- Last backstop for a robot's upper arm, after one of two rubber buffers has been squeezed with 23 kN. It also keeps both buffers in place.
- Datum: shoulder axis. Angles run from the arm's centreline, forward positive; levels run outward from the arm's middle plane.
- Arm: seat at level 86; M6 threads at radius 103, at −30.5°, −5° and 20.5°.
- Buffers: 40 mm wide, 50 mm long, 16 mm thick, tops at level 86, centred at radius 103 at −40° and 30°. The outer screws pass through them.
- Shoulder ear: at levels 86 to 101 it has a round head of about 78 mm radius, which the stop must pass. Below the head, its flanks run parallel, about 67 mm either side of its centreline.
- Rare impact, indoors.
- 600 a year.

The part has to travel round the ear's head and then strike its flank squarely, so it is an arc with shaped ends. The inner radius of 93 mm clears the head by about 15 mm; the outer radius is 113 mm.

At radius 103 the flank lies at about 41° to the radius, since sin 41° = 67 / 103. The ends are skewed by 45°, so they land nearly flat. Radial ends would strike with a corner.

S235 plate, 15 mm thick, is laser cut and nickel plated. The arc runs from −38° to 28° and overlaps both buffers, holding them down.

Three countersunk M6 screws clamp it. Impact should not rest on their clearance holes, so two hardened 10 mm dowels, 30 mm long, sit half in the stop and half in the arm. Their 9.98 mm holes are finished through both pieces together.

CAD program (CadQuery, mm):

```python
"""J2 stop. The shoulder axis is z, pointing outward, with z = 0 on the arm's seat at level 86; x runs up the arm's centreline, y forward."""

import math
import cadquery as cq

INNER, OUTER = 93, 113
START, END, SKEW = -38, 28, 45
THICK = 15
SCREWS, SIZE = (-30.5, -5, 20.5), 6
DOWELS, DOWEL = (-18, 8), 10
DOWEL_HOLE_UNDER = 0.02
CLEARANCE = 6.6
STOP_RADIUS = (INNER + OUTER) / 2


def polar(r, angle):
    return r * math.cos(math.radians(angle)), r * math.sin(math.radians(angle))


def on_stop(angles):
    return [polar(STOP_RADIUS, angle) for angle in angles]


def arc_points(r):
    aside = STOP_RADIUS * math.sin(math.radians(SKEW))
    more = SKEW - math.degrees(math.asin(aside / r))
    return [polar(r, a) for a in (START - more, (START + END) / 2, END + more)]


outside, inside = arc_points(OUTER), arc_points(INNER)

sheet = (
    cq.Workplane("XY")
    .moveTo(*outside[0])
    .threePointArc(outside[1], outside[2])
    .lineTo(*inside[2])
    .threePointArc(inside[1], inside[0])
    .close()
    .extrude(THICK)
    .edges("|Z")
    .fillet(1.5)
)

result = (
    sheet.faces(">Z")
    .workplane(origin=(0, 0, 0))
    .pushPoints(on_stop(SCREWS))
    .cskHole(CLEARANCE, round(2.24 * SIZE, 1), 90)  # ISO 10642
    .pushPoints(on_stop(DOWELS))
    .hole(DOWEL - DOWEL_HOLE_UNDER)
)
```
